Please design the metal core of a plastic handwheel. It ties the wheel to a height screw and also holds down the head of a heat press when the press is locked.

From the core's foot, upward:
- The screw's journal is 11.95 mm and ends at 24.5. It has a 4.1 mm cross hole at 6, drilled in its own jig.
- A hardened washer, 12 × 26 mm, lies under the foot and pushes up with as much as 3,000 N. The core turns on it.
- The wheel's plastic is moulded on from 9 upward and must not slip at 6 Nm.

A standard 4 × 20 mm dowel pin joins core and screw, and must not stick out where fingers reach. Indoor use, greased washer. Yearly need: 4,000.

The whole 3,000 N passes from the foot into the cross pin, so this is steel, not plastic. Free-cutting bar suits a short turned sleeve.

At 21 mm outside and 12 mm bore the wall is 4.5 mm. The pin stops 0.5 mm short of the outside at each end, so it bears on 2 × 4 × 4 = 32 mm², or 94 MPa. The foot has about 200 mm² on the washer, or 15 MPa, and stays inside the washer's edge. The 20 mm pin ends just below the surface.

The pin's hole is reamed to 3.97 mm, so the pin is held here and sits loose in the screw's larger hole. It lies in the bare neck, below the plastic, and can be driven in after the wheel is moulded.

The upper 15.5 mm is knurled to grip the plastic. The length of 24.5 mm ends flush with the screw.

The part in CadQuery (millimetres):

```python
"""Hub. Steel core of the handwheel, knurled where it is moulded in (the knurl is not drawn); its foot takes the pressing reaction."""

import cadquery as cq

JOURNAL_D = 12
PIN_GRIP = 0.03  # the holes of ISO 2338 m6 pins are reamed so much under size
HUB_D = 21
HUB_L = 24.5
HUB_PIN = 6
HUB_PIN_D = 4

hub = (
    cq.Workplane("XY")
    .circle(HUB_D / 2)
    .extrude(HUB_L)
    .faces("<Z")
    .chamfer(0.5)
    .faces(">Z")
    .workplane()
    .hole(JOURNAL_D)
)

pin_hole = (
    cq.Workplane("YZ", origin=(0, 0, HUB_PIN))
    .circle((HUB_PIN_D - PIN_GRIP) / 2)
    .extrude(HUB_D, both=True)
)

result = hub.cut(pin_hole)
```
